The left end of a rear squeegee hangs on this part, which also sets the blade's height. Coordinates are x forward, y left, z up from the glass. The chassis plate's inner face is at y 206, its outer face at y 212, and it ends at x −354. It has M8 screws at x −224, −260 (both z 109) and −328 (z 104), and an M5 at −343, z 118. The first is the pivot. The blade must tilt about it from 2.4 degrees down to 4.8 up, and then stay clamped.

The squeegee beam's flat front face is at x −385, from z 74 to 148. A cross bar runs from x −314 to −284 with its underside at z 116. Behind it the cover's rear skirt, from x −328.5 to −330, hangs down to z 127. A snagged blade pulls back with 150 N at the glass. Wet outdoor use, 200 a year.

One bend does it. A 4 mm web lies flat against the inside of the chassis plate, and a flange turns outward across the beam's face. It carries two M6 holes at y 232, 20 mm outside the plate, so a key reaches the screws from the front.

The pivot has a round hole and the other three screws have curved slots about it. Their ends stop the tilt at 2.4 and 4.8 degrees. A snag of 150 N acts 109 mm below the pivot, 16 N m. The M8 clamp 104 mm away resists it with about 160 N of friction, a small part of what a tight M8 gives.

The web's top edge dips to z 107 under the cross bar. At full lift it rises 7.5 mm at the bar's rear edge and, with the rounding of its corner, still passes about 1 mm below. Behind the bar the edge steps up only to z 117, so at full lift it also passes about 1 mm below the cover's skirt. Two 6 mm holes near the flange can take a cord.

It is laser-cut from 5052, which bends to the 5 mm inner radius without cracking, and black anodised.

CAD program (build123d, mm):

```python
"""Left bracket."""

import math
from build123d import *

UP = (0, 0, 1)
AFT = (-1, 0, 0)
LEFT = (0, 1, 0)
RIGHT = (0, -1, 0)
SENSOR_D = 18
CLEAR = {3: 3.4, 4: 4.5, 5: 5.5, 6: 6.6, 8: 8.2, 10: 10.5, 12: 12.5, SENSOR_D: 18.5}
PLATE_IN = 206
MOUNT_X = (224, 260)
MOUNT_Z = 109
SHEET_T = 1.5
WIPER_X = -385
WIPER_SWING = (-2.4, 4.8)
BRACKET_T, BRACKET_R, BRACKET_Y, BRACKET_Z, BRACKET_SCREWS = 4, 5, 246, (86, 142), [(232, 96), (232, 132)]
WIPER_CLAMP, WIPER_LOCK, ROPE_HOLES = (-328, 104), (-343, 118), [(-363, 108), (-363, 124)]


def facing(point, normal):
    """A place on a face: z points out of the material."""
    return Location(Plane(point, z_dir=normal))


def polar(radius, angle, centre=(0, 0)):
    return centre[0] + radius * math.cos(math.radians(angle)), centre[1] + radius * math.sin(math.radians(angle))


def outline(*corners, plane=Plane.XY):
    """A polygon; a third number rounds that corner."""
    with BuildSketch(plane) as sketch:
        Polygon(*[corner[:2] for corner in corners], align=None)
        for x, y, radius in (corner for corner in corners if len(corner) > 2):
            fillet(sketch.vertices().sort_by_distance((x, y, 0))[0], radius)
    return sketch.sketch


def holes(places, d, depth):
    with Locations(*places):
        Cylinder(d / 2, depth, align=(Align.CENTER, Align.CENTER, Align.MAX), mode=Mode.SUBTRACT)


def arc_slot(centre, point, angles, pin, width, plane=Plane.XY):
    """A slot in which a pin at point meets the ends after turning by these angles about centre."""
    radius, middle = math.dist(centre, point), math.degrees(math.atan2(point[1] - centre[1], point[0] - centre[0]))
    spare = math.degrees((width - pin) / 2 / radius)
    first, last = middle + angles[0] + spare, middle + angles[1] - spare
    with BuildSketch(plane) as sketch:
        SlotArc(Edge.make_three_point_arc(*(polar(radius, a, centre) for a in (first, (first + last) / 2, last))), width)
    return sketch.sketch


def rim(origin, outward, normal=UP):
    """The edge of a sheet: x along it, y outward, z through the thickness."""
    return Plane(origin, x_dir=Vector(outward).cross(Vector(normal)), z_dir=normal)


def fold(edge, angle, span, t=SHEET_T, radius=None):
    """A bend from that edge, upward if the angle is positive; gives the edge where it ends."""
    radius = radius or t
    axis = Axis(edge.from_local_coords((0, 0, radius + t if angle > 0 else -radius)), edge.x_dir * math.copysign(1, angle))
    cut = outline((span[0], 0), (span[1], 0), (span[1], t), (span[0], t), plane=Plane(edge.origin, edge.x_dir, -edge.y_dir))
    revolve(cut, axis, abs(angle))
    return Plane(axis.position + (edge.origin - axis.position).rotate(Axis((0, 0, 0), axis.direction), abs(angle)), edge.x_dir, edge.z_dir.rotate(Axis((0, 0, 0), axis.direction), abs(angle)))


def leg(edge, *rows, t=SHEET_T):
    """A flat from that edge, through rows of (half width, distance); gives its far edge."""
    extrude(outline(*rows, *[(-row[0], *row[1:]) for row in rows[::-1]], plane=edge), t, dir=edge.z_dir)
    return Plane(edge.from_local_coords((0, rows[-1][1], 0)), edge.x_dir, edge.z_dir)


side = 1

(low, high), root, pivot = BRACKET_Z, WIPER_X + BRACKET_T + BRACKET_R, (-MOUNT_X[0], MOUNT_Z)
web = Plane.XZ.offset(-PLATE_IN)
with BuildPart() as piece:
    shape = [(root, low), (root + 4, low, 5), (-354, 99, 10), (-338, 83, 10), (-210, 93, 10), (-210, 120, 10), (-271, 120, 4), (-277, 107, 4)]
    shape += [(-315, 107, 4), (-319, 117, 3), (-334, 117, 2), (-336, 133, 3), (root + 4, high, 5), (root, high)]
    extrude(outline(*shape, plane=web), BRACKET_T, dir=RIGHT)
    half = (high - low) / 2
    edge = fold(rim((root, PLATE_IN - BRACKET_T, low + half), AFT, LEFT), 90, (-half, half), BRACKET_T, BRACKET_R)
    leg(edge, (half, 0), (half, BRACKET_Y - PLATE_IN - BRACKET_R, 4), t=BRACKET_T)
    holes([facing((pivot[0], PLATE_IN, MOUNT_Z), LEFT)], CLEAR[8], BRACKET_T)
    for point, d in (((-MOUNT_X[1], MOUNT_Z), 8), (WIPER_CLAMP, 8), (WIPER_LOCK, 5)):
        extrude(arc_slot(pivot, point, WIPER_SWING, d, d + 0.6, web), BRACKET_T, dir=RIGHT, mode=Mode.SUBTRACT)
    holes([facing((x, PLATE_IN, z), LEFT) for x, z in ROPE_HOLES], 6, BRACKET_T)
    holes([facing((WIPER_X, y, z), AFT) for y, z in BRACKET_SCREWS], CLEAR[6], BRACKET_T)
    if side < 0:
        mirror(about=Plane.XZ, mode=Mode.REPLACE)

result = piece.part
```
